This is an end piece of the housing on a gantry carriage, and it also takes the end buffer. Measure across from the beam's centre line and up from the rail seats. The carriage plate is 25 mm thick, from 96 to 121 up, and its end face can take screws at 165, 210 and 255 across, 106 up. The buffer is 70 in diameter with an M10 stud, at 262 across and 28 below the seats. If it alone stops the carriage, it pushes with 6 kN along the beam. The rail reaches 189 across and 31 up. Below the seats, fittings on the beam reach 220 across. A bent sheet cover is welded round your part, its inner faces at 118 up, 318 across and 55 below, with 18 mm bevels and 3 mm inside bends. We build 100 a year.

A buffer hanging well below its screws makes this a bending part, so it is plate, not sheet. The outline is a hook. An upper arm from 140 to 318 mm across carries three M10 clearance holes, and a leg reaches down to the buffer. The arm's lower edge, at 49 mm, passes 18 mm over the rail. The leg starts at 225 mm, 5 mm outside the beam's fittings.

The leg is weakest where it leaves the arm, 77 mm above the buffer. There 6 kN × 77 mm = 462 N m acts on a section 93 mm wide and 19.05 mm thick, which gives 82 MPa. The thickness also holds the buffer's M10 thread without a nut.

The outer corners are rounded to 4 mm, so they clear the cover's 3 mm bends. S355 is plasma cut, and drilled and tapped after the cover is welded on.

CAD program (OpenSCAD, mm):

```openscad
// X shield.

$fn = 96;

THREE_QUARTERS = 19.05;
GROUND_T = 25;  // inch plate, as ground
DECK = 121;  // from the rail seats to the outer face of the carriage plate
UNDER_DECK = DECK - GROUND_T;
SKIRT_BEVEL = 18;
SKIRT_R = 3;
X_SHIELD_IN = 140;
X_SHIELD_STEP = 225;
X_SHIELD_OUT = 318;
X_SHIELD_TOP = 118;
X_SHIELD_WAIST = 49;
X_SHIELD_LOW = -55;
X_BUFFER = [262, -28];

CLEARANCE = 11;  // M10, ISO 273
X_BUFFER_THREAD = 10;
CORNER_R = SKIRT_R + 1;
STEP_R = 10;
eps = 0.01;

module outline() {
    offset(r = CORNER_R) offset(delta = -CORNER_R)
        offset(r = -STEP_R) offset(delta = STEP_R)
            polygon([
                [X_SHIELD_IN, X_SHIELD_WAIST],
                [X_SHIELD_STEP, X_SHIELD_WAIST],
                [X_SHIELD_STEP, X_SHIELD_LOW],
                [X_SHIELD_OUT - SKIRT_BEVEL, X_SHIELD_LOW],
                [X_SHIELD_OUT, X_SHIELD_LOW + SKIRT_BEVEL],
                [X_SHIELD_OUT, X_SHIELD_TOP - SKIRT_BEVEL],
                [X_SHIELD_OUT - SKIRT_BEVEL, X_SHIELD_TOP],
                [X_SHIELD_IN, X_SHIELD_TOP]
            ]);
}

module drill(p, d) {
    translate([p[0], p[1], -eps])
        cylinder(d = d, h = THREE_QUARTERS + 2 * eps);
}

difference() {
    linear_extrude(THREE_QUARTERS) outline();
    for (v = [165, 210, 255])
        drill([v, UNDER_DECK + 10], CLEARANCE);
    drill(X_BUFFER, X_BUFFER_THREAD);
}
```
